An upright coolant pipe of 80 mm outside diameter is joined to an engine's thermostat housing by a flexible hose, and coolant at 1 bar tries to push the two apart. This bracket holds the pipe to the housing. Take the housing's flat top as zero height and the pipe's axis as centre. The pipe begins at 210 mm and is straight up to 467 mm. The hose reaches up to 265 mm and is 52 mm in radius at its humps; leave room for its band clamps. Two M12 tapped holes lie 128 mm from the axis, 35 mm either side of the line toward it. The thrust is about 455 N upward, and as much sideways, parallel to the line through the two holes, at 657 mm, where the pipe runs off level. It is hot and shaken by the engine. 120 a year.

The bracket has to reach round the hose, from bolts beside it to bare pipe above it. A Z-shaped strip does that with two bends: a foot, a web 420 mm high, and an arm to the pipe. It is 12 mm S235, 110 mm wide, laser-cut and folded with a 15 mm inside radius, and needs no tool at 120 a year.

The web stands 78 mm from the axis, 26 mm clear of the hose's humps, so the clamps can be reached. The arm lies at 420 mm, well above the hose and below the pipe's bend. It ends in a half round of 80 mm that is welded to the pipe.

The upward thrust bends the foot at its bolt holes: 455 x 128 = 58 N m over 83 mm of remaining width is 29 MPa. The sideways thrust is worse: 455 x 657 = 299 N m tips the foot about its side edge, and the bolt 90 mm from that edge holds it with 3.3 kN. This bolt is 44 mm from the middle of the web, so half the remaining width, 41.5 mm, bends there at about 147 MPa, or 176 MPa with the upward thrust. S235 yields at 235 MPa. This sets the thickness: by the same sums an 8 mm strip would bend at about 410 MPa. This needs a test, hot and shaken.

CAD program (CadQuery, mm):

```python
"""Pipe bracket. Welded round the top pipe, which is the z axis, it takes the coolant's thrust to the thermostat housing."""

import cadquery as cq

CLEAR = {5: 5.5, 6: 6.6, 8: 9, 10: 11, 12: 13.5, 16: 17.5, 20: 22, 24: 26}
HOSE_BEAD = (80, 5)
PIPE_BRACKET, PIPE_BRACKET_Y, PIPE_BOLT = (110, 12, 420), (-150, -78), (12, 30)  # width, thickness, height; its toe and its web, from the pipe
PIPE_BOLTS = [(x, PIPE_BRACKET_Y[0] + 22) for x in (-35, 35)]

(wide, thick, high), (toe, web) = PIPE_BRACKET, PIPE_BRACKET_Y
inner = 1.25 * thick  # bend radii
outer = inner + thick

# Bent sheet: foot, web and top flange
bracket = (
    cq.Workplane("YZ", origin=(-wide / 2, 0, 0))
    .moveTo(toe, 0)
    .lineTo(web - outer, 0)
    .tangentArcPoint((outer, outer))
    .lineTo(web, high - inner)
    .tangentArcPoint((inner, inner))
    .lineTo(0, high)
    .lineTo(0, high + thick)
    .lineTo(web + inner, high + thick)
    .tangentArcPoint((-outer, -outer))
    .lineTo(web - thick, outer)
    .tangentArcPoint((-inner, -inner))
    .lineTo(toe, thick)
    .close()
    .extrude(wide)
)

pipe_hole = cq.Workplane("XY", origin=(0, 0, high)).circle(HOSE_BEAD[0] / 2).extrude(thick)
bolt_holes = cq.Workplane("XY").pushPoints(PIPE_BOLTS).circle(CLEAR[PIPE_BOLT[0]] / 2).extrude(thick)

result = bracket.cut(pipe_hole).cut(bolt_holes)
```
